Each arm of a toy quadcopter has a lamp inside that shines down through a slot. This piece covers the slot and spreads the light. It must go in from below by hand and stay in, without a separate fastener.

- Slot: 12 mm long, 3.5 mm wide at its narrowest, in a 0.7 mm skin. The outer skin rises 0.15 mm per mm toward the arm's tip.
- At each end of the slot a 0.7 mm thick wall stands up inside. Its top edge is free, 8.0 mm above the outer skin at the inner end and 6.2 mm at the outer end.
- Above those edges there is 10 mm of free height.
- Loads: landing shocks and brushing through grass, down to 0 °C.
- Quantity: 400,000 a year.

Polycarbonate is clear and tough, and it stands the bending of a snap. But a clear strip with flat, parallel faces lets the light through without spreading it. So the lens is moulded in a light-diffusing grade of polycarbonate, which looks milky and holds back some of the light. The lens is one constant outline, 3.2 mm wide. The mould opens sideways across that width, so the barbs need no slides.

A strip 1.1 mm thick and 14.4 mm long lies on the skin, follows its slope and overlaps the slot by 1.2 mm at each end. Along its sides it leaves a gap of up to 0.3 mm. Two legs, also 1.1 mm thick, run up just inside the end walls. Their barbs reach 0.5 mm over the walls' top edges with 0.2 mm of play, so the lens isn't under constant stress.

The shorter leg is the worse case. Bending it 0.5 mm over 6.4 mm strains it 1.5 x 1.1 x 0.5 / 6.4² = 2.0%, acceptable for a snap that is made once, but only if the leg's root is rounded. In a sharp corner the strain can double or worse, and polycarbonate tends to crack there. So both sides of each root have a radius of 0.3 mm. At 0.27 of the leg's thickness, it raises the strain only about 1.4 times, to 2.8%, within the 4% or so that polycarbonate stands once. Beside the end walls the radius takes up less than 0.1 mm of the play. Sloped tips lead the barbs in.

CAD program (CadQuery, mm):

```python
"""Lamp lens, in light-diffusing polycarbonate. A strip under the arm, with a barbed leg at each end. x runs outward along the arm from the toy's centre, and z up from the ground; the slot lies from x = 80 to 92."""

import cadquery as cq

BELLY = 20.5
PLAY = 0.2
UNDERSIDE = [(57, BELLY), (62.6, 25.1), (69.2, 29.4), (78.5, 32), (94.5, 34.4), (111, 36.8), (128, 39.2)]
LENS_X, LENS_W, LENS_T, LENS_CATCH, BARB = (80, 92), 3.2, 1.1, 40.2, 0.5
ROOT_R = 0.3  # on both sides of each leg's root, against cracks


def between(rows, at, column=1):
    """The value in a column of a table, at a value of its first column."""
    a, b = next((a, b) for a, b in zip(rows, rows[1:]) if a[0] <= at <= b[0])
    return a[column] + (b[column] - a[column]) * (at - a[0]) / (b[0] - a[0])


x0, x1 = LENS_X[0] - 1.2, LENS_X[1] + 1.2
skin = lambda x: between(UNDERSIDE, x) - 0.02
lens = (
    cq.Workplane("XZ")
    .polyline([(x0, skin(x0) - LENS_T), (x1, skin(x1) - LENS_T), (x1, skin(x1)), (x0, skin(x0))])
    .close()
    .extrude(LENS_W / 2, both=True)
)
for end, way in zip(LENS_X, (1, -1)):
    x, z = end + way * 0.1, LENS_CATCH + PLAY
    corners = [(x, skin(x) - 0.5), (x + way * LENS_T, skin(x) - 0.5), (x + way * LENS_T, z + 1.8), (x + way * 0.3, z + 1.8), (end - way * BARB, z + 0.3), (end - way * BARB, z), (x, z)]
    lens = lens.union(cq.Workplane("XZ").polyline(corners).close().extrude(LENS_W / 2, both=True))

roots = cq.selectors.BoxSelector((LENS_X[0], -LENS_W, 0), (LENS_X[1], LENS_W, LENS_CATCH))
lens = lens.edges("|Y").edges(roots).fillet(ROOT_R)

result = lens
```
